Where a servo's lead leaves the case, something must hold it and keep the case's edge off the wires.

Datum: the case wall's outer face, at the middle of the lead; mm.

- Wall: 1.0 thick, with a slot 5.7 wide and 3.3 high, open at the bottom. A cover closes it last, and the lead's middle then lies 1.65 above the cover.
- Lead: three cores side by side, 1.1 diameter, at 1.15 pitch. The part is threaded onto them before it enters the slot, and must grip them once the cover is on.
- A circuit board begins 2.1 inside the outer face.
- Outside it may stand out 3.5, so that the servo still tilts into its mounting hole.
- Handling pulls and bends the lead; oil and fuel may reach it.
- 100,000 pieces a year.

It has to be loose on the wires first and tight later, and the closing cover can do that. The waist is moulded 3.8 mm high for a 3.3 mm slot, so the cover squeezes it by 0.5 mm and shuts the passage onto the cores. Nitrile rubber takes the squeeze and stands oil and fuel.

The passage is one flat slot, 1.15 mm high, for all three cores. The lead comes with its plug on, so the bare ends are threaded in at the sleeve; a funnel at the inner end gives the cores room to spread to their holes in the board, 1.7 mm apart.

Flanges 0.8 mm thick on both sides of the wall stand 0.65 mm past the slot's two sides and stop the grommet from being pulled through. The inner one ends 1.85 mm in, short of the board. Outside, a sleeve 2.2 mm long eases the bend of the lead; with its flange it stands out 3.05 mm.

The model, in build123d:

```python
"""Grommet. Along Z, outward from the end wall."""

from build123d import *

WALL = 1.0
BLEND = 0.3  # the waist's outside corners
SLIP = 0.05  # gap between faces that only locate
Z_COVER = 2
BOARD_T = 0.8
Z_BOARD = 2.3
Z_BOARD_TOP = Z_BOARD + BOARD_T
CORE_D = 1.1
CORE_PITCH = 1.15
Z_LEAD = Z_BOARD_TOP + CORE_D / 2  # level with the board and just over the seam, so that the case tilts lead first into its cut-out
NOTCH_W, NOTCH_H = 5.6, 2 * (Z_LEAD - Z_COVER)
WAIST_H, PASSAGE_H = NOTCH_H + 0.5, CORE_D + SLIP  # as moulded the grommet slides onto the cores; squeezed by the cover, it grips them
FLANGE, FLANGE_T, FLANGE_H, SLEEVE_L, FUNNEL = 0.7, 0.8, NOTCH_H - 2 * SLIP, 2.2, 0.6


def level(z):
    return Plane.XY.offset(z)


with BuildPart() as part:
    with BuildSketch(level(SLIP)):
        RectangleRounded(NOTCH_W, WAIST_H, BLEND)
    extrude(amount=-WALL - 2 * SLIP)
    for z, depth in ((SLIP, FLANGE_T), (-WALL - SLIP, -FLANGE_T)):
        with BuildSketch(level(z)):
            RectangleRounded(NOTCH_W + 2 * FLANGE, FLANGE_H, FLANGE)
        extrude(amount=depth, taper=10)
    with BuildSketch(level(SLIP + FLANGE_T)):
        RectangleRounded(NOTCH_W, FLANGE_H - 0.3, FLANGE)
    extrude(amount=SLEEVE_L, taper=4)

    # The passage for the three cores, with a funnel at its inner end
    with BuildSketch():
        SlotOverall(2 * CORE_PITCH + PASSAGE_H, PASSAGE_H)
    extrude(amount=2 * SLEEVE_L, both=True, mode=Mode.SUBTRACT)
    with BuildSketch(level(FUNNEL - WALL - SLIP - FLANGE_T)):
        SlotOverall(2 * CORE_PITCH + PASSAGE_H, PASSAGE_H)
    extrude(amount=-FUNNEL, taper=-30, mode=Mode.SUBTRACT)

result = part.part
```
